Two welded vessels on a furnace end in the same large vacuum joint: a pipe piece ahead of the high-vacuum valve, and a pot that collects binder. Each needs a flange, so 40 a year are wanted.

- Pipe to be joined: 304, 114.3 x 4 mm.
- Counterpart: ISO 1609, size F160. Rim 225 mm, eight M10 on a 200 mm circle astride the centre lines, threads in the counterpart.
- The counterpart holds the O-ring in its own groove, 161.4 to 174.6 mm across.
- The pipe piece sees high vacuum. The pot sees vacuum and up to 10 bar, and its flange faces down.
- On the pot, a water jacket 130 mm across is welded to the flange's back.
- Binder must find no ledge to settle on.
- The pot's lid comes off often for cleaning.

The pot is the harder case. At 10 bar the 168 mm seal circle pushes with 22 kN, or 2.8 kN on each M10, about 48 MPa in the bolt. Taken as a plate held at the pipe, 43 mm inside the bolts, the standard 16 mm thickness bends at about 62 MPa. That is low for 304, so one flange serves both places.

It is turned from a ring, 225 mm outside, and drilled with eight 11 mm holes. The front face is plain and smooth, because the groove is in the counterpart. There is no groove in it to clean out when the lid is off.

At the back, a socket 114.5 mm across and 10 mm deep centres the pipe for welding and keeps the weld 6 mm from the sealing face. The flat back round it takes the jacket. The bore is 106.5 mm, 0.2 mm over that of a pipe of nominal size, so that binder runs past and finds no ledge.

A socket of the pipe's nominal size would have no play, and such pipe can be half a millimetre over that and would not enter. So the socket is turned to 0.2 mm over the pipe's largest measured diameter, which is the 114.5 mm for a pipe of nominal size.

The bore is turned to suit the pipe too. A pipe half a millimetre over is 106.8 mm inside, and in the pot a flange with the nominal bore of 106.3 mm would stand out under it as a ledge of 0.25 mm. So the bore is 0.2 mm over the pipe's largest measured bore, which is the 106.5 mm for a pipe of nominal size. Then the flange stays clear of the binder's way even where the pipe sits 0.1 mm off centre in its socket.

The model, in FreeCAD:

```python
"""Spool flange. ISO 1609 F160, reduced to the spool's pipe."""

import FreeCAD as App
import Part
from FreeCAD import Vector
from math import cos, radians, sin

PIPE_D = 114.3
PIPE_WALL = 4
PIPE_PLAY = 0.2  # socket and bore are turned so much over the pipe's largest measured sizes
F160_RIM = 225
F160_CIRCLE = 200
F160_THICK = 16
FLANGE_SOCKET = 10
CLEAR = {4: 4.5, 5: 5.5, 6: 6.6, 8: 9, 10: 11, 12: 13.5, 16: 17.5}
Z = Vector(0, 0, 1)


def rod(d, start, along, length):
    return Part.makeCylinder(d / 2, length, start, along)


def holes(d, places, along, depth):
    return [rod(d, p, along, depth) for p in places]


def ring(outer, inner, start, end):
    """A plain ring between two radii."""
    base = Vector(0, 0, start)
    return rod(2 * outer, base, Z, end - start).cut(rod(2 * inner, base, Z, end - start))


def polar(radius, angle):
    return Vector(radius * cos(radians(angle)), radius * sin(radians(angle)), 0)


def bolt_circle(d, count):
    """Holes that straddle the centre lines."""
    return [polar(d / 2, (k + 0.5) * 360 / count) for k in range(count)]


part = ring(F160_RIM / 2, (PIPE_D + PIPE_PLAY) / 2 - PIPE_WALL, -F160_THICK, 0)
part = part.cut(rod(PIPE_D + PIPE_PLAY, Vector(0, 0, -F160_THICK), Z, FLANGE_SOCKET))
part = part.cut(holes(CLEAR[10], bolt_circle(F160_CIRCLE, 8), -Z, F160_THICK))

result = part
Part.show(result)
```
